- The shaft of a servo motor that drives a robot's forearm rotation: 12 N m rated, 30 N m peak, about 2,800 rpm.
- Positions are from the motor's mounting face; minus is outward, toward the gears.
- Pinion: 22 mm bore with a 6 mm keyway, 24 teeth of module 2. It seats on a shoulder at −4. Its teeth lie from −62 to −84, and an end washer with an M6 screw bears on it at −74.5.
- Lip seal for a 25 mm shaft, from −3 to 4; front bearing 25 x 52 x 15, from 8 to 23.
- Rotor: 30 mm bore, shrunk on, from 36 to 104.
- Rear bearing 17 x 40 x 12, from 116 to 128, with an external circlip behind it.
- Brake disc: 17 mm bore, from 138 to 151.
- Encoder disc: 10 mm bore, from 155 to 164, held by an M4 screw.
- Quantity: 600 a year.

The pinion hangs far out, so bending rules. At peak the tooth force is 30 / 0.024 = 1,250 N, or 1,330 N with its radial part. At the step behind the pinion's seat, 69 mm from mid-tooth, that makes 92 N m, and 88 MPa in 22 mm. Quenched and tempered 42CrMo4 carries this with the step's notch effect.

I run the shaft out to −74, just past the middle of the teeth. A shorter end would leave the pinion's own bore to carry the overhang. It stops 0.5 mm short of the washer, so the M6 screw clamps the pinion and not the shaft.

Diameters fall away from a 33 mm collar between front bearing and rotor, which locates both. Rotor and rear parts go on from one end, the front bearing from the other. The rear steps are 30, 23, 17 and 10 mm, with a circlip groove behind the bearing.

It is turned, then ground on the seats. The key is 16 mm long, and each end is tapped.

The model, in build123d:

```python
"""J4 motor shaft."""

import math
from collections import namedtuple
from build123d import *

LEAD = 0.5  # lead-in chamfer
PRESS = 0.02
PLAY = 0.05
SNUG = 0.012
PITCH = {4: 0.7, 5: 0.8, 6: 1, 8: 1.25, 10: 1.5, 12: 1.75, 16: 2, 20: 2.5}
KEY = {16: (5, 5, 3), 17: (5, 5, 3), 20: (6, 6, 3.5), 22: (6, 6, 3.5), 30: (8, 5, 2.5), 32: (10, 8, 5), 45: (10, 6, 2.5)}  # DIN 6885 by shaft, flat on the tubes: width, height, depth of seat
BEARING = {6003: (17, 35, 10), 6004: (20, 42, 12), 6006: (30, 55, 13), 6009: (45, 75, 16), 6010: (50, 80, 16),
           6203: (17, 40, 12), 6205: (25, 52, 15), 6207: (35, 72, 17)}
CIRCLIP, CIRCLIP_PLAY = {17: (16.2, 1, 2.3), 25: (23.9, 1.2, 3), 55: (58, 2, 5), 75: (78, 2.5, 6.6), 80: (83.5, 2.5, 7)}, 0.15  # DIN 471 by shaft, DIN 472 by bore: groove, thickness, width
O = (0, 0)
Flat = namedtuple("Flat", "side box level top")
Holes = namedtuple("Holes", "side spots level d depth tap tap_depth pitch sink ream angle", defaults=(0, 0, 0, None, False, 140))
Turned = namedtuple("Turned", "start outside inside grooves", defaults=((), ()))  # steps of (diameter, up to z)
Groove = namedtuple("Groove", "on d start end")  # turned from one diameter to another
Teeth = namedtuple("Teeth", "module count start end")
Key = namedtuple("Key", "shaft z long")


def way(side):
    return 1 if side[0] == "+" else -1


def box(u0, v0, u1, v1, r=0):
    return [(u0, v0, r), (u1, v0, r), (u1, v1, r), (u0, v1, r)]


def tapped(side, spots, level, m, depth, pilot=0, pitch=0):
    pitch = pitch or PITCH[m]
    return Holes(side, spots, level, round(m - pitch, 1), pilot or depth + math.ceil(2.5 * pitch), m, depth, pitch)


def circlip_groove(d, face, s):
    """For a ring that bears on a face, and lies on its +1 or -1 side."""
    floor, thick, _ = CIRCLIP[d]
    return Groove(d, floor, *sorted((face - s * CIRCLIP_PLAY, face + s * thick)))


def tips(t):
    return t.module * (t.count + 2)


Motor = namedtuple("Motor", "size cut flange bell stack rear cap dome dome_size spigot bolt bolt_r bolt_length shaft reach key end_screw "
                            "front back rotor rotor_seat winding room tie tie_r tie_length brake brake_top brake_screw plug wave_strip")
MAIN = Motor(size=174, cut=48, flange=16, bell=30, stack=135, rear=195, cap=223, dome=257, dome_size=84, spigot=114.3, bolt=12, bolt_r=100, bolt_length=35,
             shaft=32, reach=55, key=40, end_screw=10, front=6207, back=6205, rotor=110, rotor_seat=40, winding=74, room=15,
             tie=6, tie_r=80, tie_length=150, brake=66, brake_top=203, brake_screw=45, plug=20, wave_strip=0.7)
SMALL = Motor(size=130, cut=38, flange=12, bell=36, stack=104, rear=148, cap=168, dome=182, dome_size=66, spigot=110, bolt=8, bolt_r=72.5, bolt_length=25,
              shaft=22, reach=26, key=16, end_screw=6, front=6205, back=6203, rotor=68, rotor_seat=30, winding=50, room=12,
              tie=5, tie_r=57, tie_length=110, brake=40, brake_top=154, brake_screw=35, plug=16, wave_strip=0.5)
SPIGOT_HIGH = 4
ENCODER_SHAFT = 10
CODE_SCREW = 4
CODE_SEAT = 10


def front_bearing_z(m):
    return m.flange / 2 + 2


def back_bearing_z(m):
    return m.stack + m.room


def motor_key(m):
    return Key(m.shaft, m.key / 2 + 4 - m.reach, m.key)


def motor_shaft(m):
    front, back = BEARING[m.front], BEARING[m.back]
    return Turned(-m.reach, [(m.shaft - PLAY / 2, -SPIGOT_HIGH), (front[0] + SNUG, front_bearing_z(m) + front[2]), (m.rotor_seat + 3, m.bell), (m.rotor_seat + PRESS, m.stack + 5),
                             (back[0] + 6, back_bearing_z(m)), (back[0] + SNUG, m.brake_top - 2), (ENCODER_SHAFT - PRESS, m.brake_top + CODE_SEAT)],
                  grooves=[circlip_groove(back[0], back_bearing_z(m) + back[2], 1)])


def motor_shaft_holes(m):
    return [tapped("-Z", [O], -m.reach, m.end_screw, 2.5 * m.end_screw), tapped("+Z", [O], m.brake_top + CODE_SEAT, CODE_SCREW, 9)]


J1_PINION = Teeth(2.5, 26, 76, 100)
CASE_X = (130, 236)
Train = namedtuple("Train", "teeth pinion angle")  # the gear on the forearm's axis, its pinion's count, and where their motor stands
J4_TRAIN, J5_TRAIN, J6_TRAIN = Train(Teeth(2, 102, 192, 214), 24, 141), Train(Teeth(2, 82, 170, 188), 33, 211.5), Train(Teeth(2, 51, 150, 166), 36, 66)
TRAINS = (J4_TRAIN, J5_TRAIN, J6_TRAIN)


def pinion(m, teeth):
    """A motor pinion from the shaft's shoulder on: hub, teeth, and a recess for its washer and screw."""
    return Turned(0, [(m.shaft + 14, teeth.start), (tips(teeth), teeth.end)], [(m.shaft, teeth.end - m.end_screw - 3.5), (m.shaft + 9, teeth.end)])


def wrist_pinion_teeth(train):
    shoulder = CASE_X[0] + SPIGOT_HIGH
    return Teeth(train.teeth.module, train.pinion, train.teeth.start - shoulder, train.teeth.end - shoulder)


def under(m, teeth):
    """The motor with a shaft that reaches under its pinion's teeth, to 0.5 short of the washer."""
    return m._replace(reach=SPIGOT_HIGH + pinion(m, teeth).inside[0][1] - 0.5)


J1_MOTOR, J4_MOTOR, J5_MOTOR = under(MAIN, J1_PINION), *(under(SMALL, wrist_pinion_teeth(t)) for t in TRAINS[:2])


def plane(axis, level=0):
    return {"X": Plane.YZ.offset(level), "Y": Plane.XZ.offset(-level), "Z": Plane.XY.offset(level)}[axis]


def point(axis, at, level):
    return Vector({"X": (level, *at), "Y": (at[0], level, at[1]), "Z": (*at, level)}[axis])


def toward(side):
    return point(side[1], O, way(side))


def standing(side, at, level, turn=0):
    """A place whose z points to that side, turned about it."""
    return Plane(point(side[1], at, level), x_dir=point(side[1], (1, 0), 0), z_dir=toward(side)).location * Rot(0, 0, turn)


def rounded(corners):
    """Each corner (u, v, radius) as the start, middle and end of its arc, or as the bare point."""
    spots, out = [Vector(c[0], c[1]) for c in corners], []
    for k, corner in enumerate(corners):
        p, r = spots[k], corner[2] if len(corner) > 2 else 0
        a, b = (spots[k - 1] - p).normalized(), (spots[(k + 1) % len(spots)] - p).normalized()
        half = math.radians(a.get_angle(b)) / 2
        out.append((p + a * r / math.tan(half), p + (a + b).normalized() * (r / math.sin(half) - r), p + b * r / math.tan(half)) if r else (p,))
    return out


def region(arcs):
    edges = [Edge.make_three_point_arc(*a) for a in arcs if len(a) == 3]
    edges += [Edge.make_line(a[-1], b[0]) for a, b in zip(arcs, arcs[1:] + arcs[:1]) if (a[-1] - b[0]).length > 1e-6]
    return Face(Wire(edges))


def outline(corners):
    return region(rounded(corners))


def slab(axis, shape, start, end, edge=0):
    """An outline (or its corners) drawn across an axis from start to end, with both rims rounded."""
    face = shape if isinstance(shape, Face) else outline(shape)
    solid = Solid.extrude(plane(axis, start) * face, point(axis, O, end - start))
    return solid.fillet(edge, [e for e in solid.edges() if abs(e.bounding_box().size.dot(toward("+" + axis))) < 1e-4]) if edge else solid


def pad(axis, shape, start, end, edge=0, mode=Mode.ADD):
    add(slab(axis, shape, start, end, edge), mode=mode)


def pocket(axis, shape, start, end, edge=0):
    pad(axis, shape, start, end, edge, Mode.SUBTRACT)


def spun(axis, at, profile):
    """A profile of (radius, level, fillet) revolved about an axis through at."""
    return Solid.revolve(Plane.XZ * outline(profile), 360, Axis.Z).moved(standing("+" + axis, at, 0))


def turn(axis, at, profile, mode=Mode.ADD):
    add(spun(axis, at, profile), mode=mode)


def ring(inner, outer, start, end, mode=Mode.ADD):
    turn("Z", O, box(inner, start, outer, end), mode)


def tip(d, angle=140):
    """The length of a drill's point."""
    return d / 2 / math.tan(math.radians(angle / 2))


def drill_size(h):
    return round(h.d - 0.3, 1) if h.ream else h.d


def hole_profile(h):
    s = way(h.side)
    steps = ([h.sink] if h.sink else []) + ([(h.tap, h.tap_depth)] if h.tap else []) + [(h.d, h.depth)]
    profile, top = [(0, h.level + s * 0.5)], -0.5
    for d, depth in steps:
        profile += [(d / 2, h.level - s * top), (d / 2, h.level - s * depth)]
        top = depth
    return profile + [(0, h.level - s * (h.depth + tip(drill_size(h), h.angle)))]


def removed(cut):
    """What a machined feature takes away."""
    axis, s = cut.side[1], way(cut.side)
    if isinstance(cut, Holes):
        hole = spun(axis, O, hole_profile(cut))
        return [Pos(point(axis, at, 0)) * hole for at in cut.spots]
    if isinstance(cut, Flat):
        return [slab(axis, box(*cut.box, 10), cut.level, cut.top)]
    if cut.mouth is None:
        return [spun(axis, cut.at, box(cut.inner, cut.level, cut.r, cut.top))]
    return [spun(axis, cut.at, [(cut.inner, cut.level), (cut.r, cut.level), (cut.r, cut.mouth - s * LEAD), (cut.r + LEAD + 0.1, cut.mouth + s * 0.1),
                                (cut.r + LEAD + 0.1, cut.top), (cut.inner, cut.top)])]


def machine(cuts):
    """Takes the machined faces and seats off the piece in hand, then the holes."""
    for holes in (False, True):
        tools = [tool for cut in cuts if isinstance(cut, Holes) == holes for tool in removed(cut)]
        if tools:
            add(tools, mode=Mode.SUBTRACT)


def contour(start, steps, side=1):
    """(radius, z) along turned steps, with a lead-in on each edge; side -1 is a bore."""
    points = []
    for k, (d, end) in enumerate(steps):
        r, begin = d / 2, steps[k - 1][1] if k else start
        before, after = (side * (d - steps[j][0]) if 0 <= j < len(steps) else 9 for j in (k - 1, k + 1))
        points += [(r - side * LEAD, begin), (r, begin + LEAD)] if before > 3 * LEAD else [(r, begin)]
        points += [(r, end - LEAD), (r - side * LEAD, end)] if after > 3 * LEAD else [(r, end)]
    return points


def lathe(t):
    inside = contour(t.start, t.inside, -1) if t.inside else [(0, t.start), (0, t.outside[-1][1])]
    turn("Z", O, contour(t.start, t.outside) + inside[::-1])
    for g in t.grooves:
        ring(*sorted((g.d / 2, g.on / 2 + math.copysign(1, g.on - g.d))), g.start, g.end, Mode.SUBTRACT)


def key_outline(key):
    wide = KEY[key.shaft][0]
    return box(-wide / 2, key.z - key.long / 2, wide / 2, key.z + key.long / 2, wide / 2)


def keyseat(key):
    pocket("X", key_outline(key), key.shaft / 2 - KEY[key.shaft][2], key.shaft)


def keyed_shaft(steps, keys, holes=()):
    with BuildPart() as p:
        lathe(steps)
        for key in keys:
            keyseat(key)
        machine(holes)
    return p.part


m = J4_MOTOR

result = keyed_shaft(motor_shaft(m), [motor_key(m)], motor_shaft_holes(m))
```
